Each column of a shower soap dispenser needs a satin silver front that lifts off by thumb, without tools, to free the bottle (180,000 a year; columns stand 50 mm apart). Measured up from the button's axis and out from the back plate, it must clear a bottle 42.8 mm wide whose body runs from 36.7 to 246.5 mm up and reaches 56.5 mm out, the frame's arms round that bottle, 43.8 mm across and reaching 33.5 mm out, a 34.4 mm button, and the button's housing, which ends 57.9 mm out above the axis; a level pane of 8.3 × 92.8 mm, with a flange behind, is centred 102.5 mm up. The frame offers ledges whose rear faces are 2 mm out: one 19.6 mm wide with its top at 246.7 mm, and one each side, 19.3 to 21.9 mm from the centre and 14 to 19.5 mm up, plus roof posts at 248.2 mm and two spring fingers with noses 22.6 mm apart at 246 mm.

I hang the cover on the frame's three ledges, so nothing shows in front. It is an open-backed box in injection-moulded ABS, painted silver, 48 mm wide and 250 mm high with 1.8 mm walls and half a degree of draft.

A lip under the roof and two lugs inside the side walls, all 1.6 mm thick, drop behind the ledges. They overlap by 5.5 mm, so a lift of 8 mm frees the cover and it draws off forward. The roof comes to rest on the posts.

The lip is an arrowhead 24 mm wide with a narrower neck. The fingers' noses stand 22.6 mm apart, so they catch it by 0.7 mm each side, and sloped shoulders let a firm push spread them. That push comes from a tab 10 mm long under the left wall. An 18.4 mm radius arch clears the button, and a slot of 8.5 × 93 mm takes the pane.

CAD program (CadQuery, mm):

```python
"""Cover, drawn on its back: y up from the button's axis, z out from the back plate."""

import math
import cadquery as cq

WALL = 1.8
DRAFT = 0.5
PLAY = 0.2
WIDTH, HEIGHT, DEPTH = 48, 250, 60
EDGE_R = 1.5
INSIDE_X, INSIDE_TOP = WIDTH / 2 - WALL, HEIGHT - WALL
ARCH_R = 18.4
WINDOW_W, WINDOW_L, WINDOW_Y = 8.5, 93, 102.5
LUG_X, LUG_Y, LUG_L = 19.6, 14, 7  # side hooks, low enough to pass under the bottle
LIP_W, LIP_H = 24, 7  # top hook, shaped as an arrowhead
HOOK_T, HOOK_RAMP, REAR_LEAD = 1.6, 0.7, 0.5
TAB_L, TAB_H = 14, 10  # thumb tab under the left wall
CATCH = 0.7
LIP_NECK = INSIDE_TOP - 2.3

neck, lip_end = LIP_W / 2 - CATCH - 0.1, round(INSIDE_TOP - LIP_H, 1)
rear = cq.Workplane("XY", origin=(0, 0, PLAY))

cover = (
    cq.Workplane("XY", origin=(0, 0, PLAY))
    .center(0, HEIGHT / 2)
    .rect(WIDTH, HEIGHT)
    .extrude(DEPTH - PLAY, taper=DRAFT)
    .edges()
    .filter(lambda e: e.Center().y > 1 and (e.Center().z > 1 or e.Center().y > INSIDE_TOP))
    .fillet(EDGE_R)
)
inside = (
    cq.Workplane("XY", origin=(0, 0, PLAY))
    .rect(2 * INSIDE_X, 2 * INSIDE_TOP)
    .extrude(DEPTH - WALL - PLAY, taper=DRAFT)
)
# bevels that lead the walls over the frame
bevels = (
    cq.Workplane("XY", origin=(0, 0, PLAY))
    .rect(2 * (INSIDE_X + REAR_LEAD), 2 * INSIDE_TOP - 2)
    .extrude(2 * REAR_LEAD, taper=45)
)
openings = (
    cq.Workplane("XY", origin=(0, 0, DEPTH))
    .circle(ARCH_R)
    .moveTo(0, WINDOW_Y)
    .slot2D(WINDOW_L, WINDOW_W, 90)
    .extrude(-WALL)
)
cover = cover.cut(inside).cut(bevels).cut(openings)
cover = (
    cover.faces(">Z")
    .edges()
    .filter(lambda e: abs(e.Center().x) < ARCH_R and e.Center().y < WINDOW_Y + WINDOW_L / 2)
    .fillet(0.4)
)

# thumb tab: the left wall runs on downward beside the button's housing
tab_plane = cq.Plane(
    origin=(-WIDTH / 2, 0, PLAY), xDir=(0, 1, 0), normal=(1, 0, -math.tan(math.radians(DRAFT)))
)
tab_points = [(1, 0), (1, TAB_L + 2), (0.3 - TAB_H, TAB_L), (-TAB_H, 0)]
tab = cq.Face.makeFromWires(cq.Wire.makePolygon([cq.Vector(x, y, 0) for x, y in tab_points], close=True))
tab = tab.fillet2D(3, [v for v in tab.Vertices() if v.X < 0 and v.Y > 1])
tab = cq.Solid.extrudeLinear(tab.moved(tab_plane.location), cq.Vector(WALL, 0, 0))
cover = cover.union(cq.Workplane(obj=tab))

# hooks that drop behind the frame's ledges, with ramps at their ends
lip = [
    (LIP_W / 2 - 2, lip_end),
    (LIP_W / 2, LIP_NECK - CATCH - 0.7),
    (LIP_W / 2, LIP_NECK - CATCH - 0.1),
    (neck, LIP_NECK),
    (neck, INSIDE_TOP),
]
lug_w = INSIDE_X + REAR_LEAD - LUG_X
hooks = (
    rear.polyline(lip + [(-x, y) for x, y in reversed(lip)])
    .close()
    .pushPoints([(side * (LUG_X + lug_w / 2), LUG_Y + LUG_L / 2) for side in (-1, 1)])
    .rect(lug_w, LUG_L)
    .extrude(HOOK_T)
)
hooks = (
    hooks.faces(">Z")
    .edges()
    .filter(lambda e: round(e.Center().y, 1) in (LUG_Y, lip_end))
    .chamfer(HOOK_RAMP)
)
hooks = (
    hooks.faces("<Z")
    .edges()
    .filter(lambda e: round(e.Center().y, 1) in (LUG_Y, lip_end) or round(abs(e.Center().x), 1) == LUG_X)
    .chamfer(0.4)
)

result = cover.union(hooks)
```
